Two coil sides share each slot of a 200 V motor, one above the other. In every third slot they belong to different phases, and something must part them. Take radii from the shaft's axis. The inner side ends at 62.4 mm and the outer one starts at 63.0 mm. Inside its lining the slot is about 5.5 mm wide at radius 62.75 mm and opens outward at 5° a side. The stack is 170 mm long; the coils stay straight for 4 mm past each end. The wires are loose and round, 1.0 mm thick, and are pressed down by hand, so they will find any gap at the edges. Expect 130 °C and varnish. We use 72,000 a year.

A flat strip would leave an opening along each edge, where a 1.0 mm wire could work through to the other coil. I fold the film into a shallow channel instead. Its floor crosses the slot at radius 62.75 mm, and its legs point outward and lap the slot's lining by 3 mm, opening at the same 5°. The outer coil side then lies in the channel and holds the legs against the lining.

The film is 0.25 mm PET faced with aramid paper, which fits the 0.6 mm between the layers and suits 130 °C. Blanks come off a steel-rule die and are folded hot, with rounded corners so that the film doesn't crack. The length is 176 mm: 3 mm beyond the iron at each end, short of where the coils bend.

The model, in build123d:

```python
"""Layer separator."""

import math
from build123d import *

SHEET_T, SHEETS = 0.5, 340  # stacked to height, within a sheet, and welded under the press
STACK = SHEET_T * SHEETS
STATOR_SLOTS = 36
SLOT_ANGLE = 360 / STATOR_SLOTS
TOOTH_W = 4.8
FILM_T, LINER_L, SLOT_PLAY = 0.25, STACK + 6, 0.08  # liners, wedges, separators and phase papers; the varnish fills the play
CAP_LAP = 3  # wedges and separators are channels, whose legs lap the liner
LAYER_R, LAYER_GAP = 62.7, 0.6  # a separator parts each slot into two equal layers, which 30 wires fill to 73%
CUT = Mode.SUBTRACT
FLANK = math.radians(SLOT_ANGLE / 2)


def slot_half_width(r, inset=0):
    """The teeth have parallel flanks, so a slot widens outward."""
    return r * math.tan(FLANK) - (TOOTH_W / 2 + inset) / math.cos(FLANK)


LINED = FILM_T + SLOT_PLAY
SEPARATOR_R = LAYER_R + LAYER_GAP / 2 - FILM_T


def cap_section(start):
    """A channel of film across the slot at the radius start; its legs point outward and lie on the liner."""
    with BuildSketch() as section:
        for inset, mode in ((0, Mode.ADD), (FILM_T, CUT)):
            with BuildSketch(mode=mode) as shape:
                radii = (start + inset, start + CAP_LAP + inset)
                Polygon(*[(r, way * slot_half_width(r, LINED + inset)) for way in (-1, 1) for r in radii[::-way]], align=None)
                fillet(shape.vertices().group_by(Axis.X)[0], 2 * FILM_T - inset)
    return section.sketch


start = SEPARATOR_R

section = cap_section(start)
with BuildPart() as cap:
    extrude(section, LINER_L / 2, dir=(0, 0, 1), both=True)

result = cap.part
```
